At the moving end of a field carrier's tool lift, a pair of these parts, 60 mm apart inside, joins two parallel links to the cross tube that carries the tools. From the lower link's 10 mm pivot, the upper one is 88 mm above and the 30 mm square tube's centre 39 mm behind and 30 below; a 12 mm thick clamp seat, 60 mm high, is welded between the two against the tube's rear face. Digging twists each pair with 198 N m, felt as 2.2 kN at the upper pivot. The machine works outdoors, and the year's need is 80.

One flat plate can hold all three points, so it is laser-cut from 5 mm S235, with the same part on both sides of the head.

The twist is greatest at the lower pivot, and there the plate is 80 mm wide. With the pin hole taken off, a pair has a section modulus of about 8,400 mm³, so 198 N m gives 24 MPa. Above that the rear edge slopes in toward the upper pivot, where the moment fades.

The tube passes through a closed 31 mm square hole. That is 0.5 mm free on each side for sliding, and the clamp seat takes up the play. The rear edge lies 66 mm behind the pivot, flush with the back of the seat. The pivot holes are cut small and reamed to 10 mm through both plates after welding, since the links bind if the pins are not in line.

The model, in CadQuery:

```python
"""Head plate."""

import cadquery as cq

PLATE = 5
TUBE = 30
TUBE_R = 4
PIVOT_PITCH = 88
PIN_D = 10
HEAD_CORNERS = ((-16, -14, 20), (11, -55, 8), (66, -55, 4), (66, -3, 30), (18, 104, 15), (-16, 104, 15))  # from the lower pivot
TOOL_TUBE_AT = (39, -30)
U_BOLT_W = TUBE + 1


def outline(*corners):
    """A plate with a closed outline; a corner's third number is its radius."""
    body = cq.Workplane("XY").polyline([c[:2] for c in corners]).close().extrude(PLATE)
    for x, y, radius in corners:
        body = body.edges("|Z").edges(cq.selectors.NearestToPointSelector((x, y, PLATE / 2))).fillet(radius)
    return body


tube_window = (
    cq.Workplane("XY")
    .center(*TOOL_TUBE_AT)
    .rect(U_BOLT_W, U_BOLT_W)
    .extrude(PLATE)
    .edges("|Z")
    .fillet(TUBE_R)
)

plate = (
    outline(*HEAD_CORNERS)
    .cut(tube_window)
    .faces(">Z")
    .workplane(origin=(0, 0, PLATE))
    .pushPoints([(0, 0), (0, PIVOT_PITCH)])
    .hole(PIN_D)
)

result = plate
```
